Design the gear on the motor that turns a robot's tool flange.

- Motor shaft: 24 mm in diameter, 40 mm long from its shoulder, with a key 8 × 7 × 32 mm and an M8 thread in its end. A washer, 28 mm across and 3 mm thick, clamps the gear against the shoulder.
- Mating gear: 51 teeth of module 2, on an axis 90 mm away. Its teeth lie from 27 to 45 mm from the shoulder.
- The motor is fitted with its gear already on, through a 98 mm hole.
- Torque: 9.6 N m continuous and about 23 N m at peak, in both directions, at up to 3,500 rpm.
- It runs in oil, in a closed case.
- Backlash and noise matter: the arm must repeat within 0.1 mm.

The centre distance fixes the tooth count: 2 × 90 / 2 − 51 = 39. The gear is then 82 mm over its tips and passes the 98 mm hole.

Its teeth are 20 mm wide, from 26 to 46 mm, so they cover the mate by 1 mm at each side. A 42 mm hub fills the distance back to the motor's shoulder. The bore is 41 mm deep, 1 mm more than the shaft, so the washer clamps the gear and not the shaft's end. It lies in a 33 mm recess.

At peak the teeth carry 23 / 0.039 = 590 N, which is little. Speed matters more: the pitch circle runs at π × 0.078 × 3,500 / 60 = 14 m/s. So the gear is hobbed from 16MnCr5 and case-hardened, and its flanks are ground afterwards to remove the distortion. The bore is ground too, and a keyway runs through it.

CAD program (CadQuery, mm):

```python
"""Twist pinion."""

import math
import cadquery as cq

LEAD_IN = 0.5
BACKLASH = 0.2


def polar(radius, angle):
    return radius * math.cos(math.radians(angle)), radius * math.sin(math.radians(angle))


def flank(module, teeth):
    """Radius and half angle of an involute tooth, from root to tip."""
    pitch, root = module * teeth / 2, module * (teeth / 2 - 1.25)
    base = pitch * math.cos(math.radians(20))
    involute = lambda r: math.tan(a := math.acos(min(base / r, 1))) - a
    start = max(base, root)
    radii = [root] * (root < base) + [start + (pitch + module - start) * f for f in (0, 0.15, 0.4, 0.7, 1)]
    return [(r, math.degrees((math.pi * module / 2 - BACKLASH / 2) / (2 * pitch) + involute(pitch) - involute(r))) for r in radii]


SHAFT = 24  # FF130
KEY_WIDTH, KEY_HEIGHT, KEY_SUNK = 8, 7, 4
WRIST_MODULE = 2
WRIST_PINION_TEETH = 39

LENGTH = 46
FACE_WIDTH = 20
HUB = 42
SEAT_END = 41
RELIEF = 33

shoulder = LENGTH - FACE_WIDTH
hub, bore, relief = HUB / 2, SHAFT / 2, RELIEF / 2
tip = WRIST_MODULE * (WRIST_PINION_TEETH + 2) / 2

# The turned blank, with a lead-in on each corner that stands out
blank = (
    cq.Workplane("XZ")
    .polyline([
        (hub - LEAD_IN, 0),
        (hub, LEAD_IN),
        (hub, shoulder),
        (tip - LEAD_IN, shoulder),
        (tip, shoulder + LEAD_IN),
        (tip, LENGTH - LEAD_IN),
        (tip - LEAD_IN, LENGTH),
        (relief + LEAD_IN, LENGTH),
        (relief, LENGTH - LEAD_IN),
        (relief, SEAT_END),
        (bore + LEAD_IN, SEAT_END),
        (bore, SEAT_END - LEAD_IN),
        (bore, LEAD_IN),
        (bore + LEAD_IN, 0),
    ])
    .close()
    .revolve(360, (0, 0, 0), (0, 1, 0))
)

# The gap between two teeth
points, half = flank(WRIST_MODULE, WRIST_PINION_TEETH), 180 / WRIST_PINION_TEETH
right, left = [[polar(r, half + way * (half - a)) for r, a in points] for way in (-1, 1)]
gap = (
    cq.Workplane("XY", origin=(0, 0, shoulder))
    .moveTo(*right[1])
    .spline(right[2:], includeCurrent=True)
    .lineTo(*polar(tip + WRIST_MODULE, half))
    .lineTo(*left[-1])
    .spline(left[-2:0:-1], includeCurrent=True)
    .lineTo(*left[0])
    .lineTo(*right[0])
    .close()
    .extrude(FACE_WIDTH)
    .val()
)
gaps = (
    cq.Workplane("XY")
    .polarArray(0, 0, 360, WRIST_PINION_TEETH)
    .eachpoint(lambda place: gap.moved(place))
)

# From the axis to the floor of the hub's keyway
reach = SHAFT / 2 - KEY_SUNK + KEY_HEIGHT + 0.3
keyway = cq.Workplane("XY").box(reach, KEY_WIDTH, LENGTH, centered=(False, True, False))

result = blank.cut(gaps).cut(keyway)
```
